Eleven 7 mm balls in a greased pulley bearing have to be kept evenly spaced on a 47.5 mm pitch circle. They are already in place when this piece goes in from the front, and it must hold itself on them. It has the space between an inner ring 43 mm across and a pulley bore of 51.5 mm. Measured from the plane of the balls' centres, the seal lips leave 4 mm behind and 9.5 mm in front. The pulley turns at up to 5,400 rpm, and the balls go round at a little over half of that. Service is -40 to 120 C. We need 300,000 a year.

It can only enter from one side, so it is a crown: a closed ring in front with claws that snap over the balls. Glass-filled nylon, PA6-GF30, is springy enough for the snap, and injection moulding makes it in one pull, with the claws springing off the pocket cores.

The pockets are spheres of 7.2 mm, 0.1 mm clear round each ball. The claws reach 1.3 mm past the balls' centres, where the pocket has closed to 6.7 mm, so a ball spreads them by about 0.3 mm. Slots about 4 mm wide between neighbouring pockets leave each claw some 1.2 mm thick at the balls' centres, free to bend.

The ring is 2.4 mm thick radially and stays 0.8 mm clear of the pulley and 1 mm clear of the inner ring. In front of the pockets it keeps 1.6 mm of material.

CAD program (CadQuery, mm):

```python
"""Cage. A crown whose claws snap over the balls."""

from math import radians, tan
import cadquery as cq

BALLS = 11
PITCH_D = 47.5
CAGE_T, CAGE_Z, POCKET_D, CLAW_GAP = 2.4, (-1.3, 5.2), 7.2, 4
CORE_DRAFT = 3


def slope(height, angle):
    return height * tan(radians(angle))


(tip, back), r = CAGE_Z, PITCH_D / 2
top, low = CAGE_T / 2, CAGE_T / 2 - slope(back - tip, 1)

ring = (
    cq.Workplane("XZ")
    .polyline([(r - low, tip), (r + low, tip), (r + top, back), (r - top, back)])
    .close()
    .revolve(360, (0, 0, 0), (0, 1, 0))
)

ball = cq.Workplane("XY").sphere(POCKET_D / 2).rotate((0, 0, 0), (0, 1, 0), 90).val()
pockets = (
    cq.Workplane("XY")
    .polarArray(r, 0, 360, BALLS)
    .eachpoint(lambda loc: ball.moved(loc))
)

gaps = (
    cq.Workplane("XY", origin=(0, 0, tip))
    .polarArray(r, 180 / BALLS, 360, BALLS)
    .rect(2 * CAGE_T, CLAW_GAP)
    .extrude(POCKET_D / 2 - 0.5 - tip, taper=CORE_DRAFT)
)

result = ring.cut(pockets).cut(gaps)
```
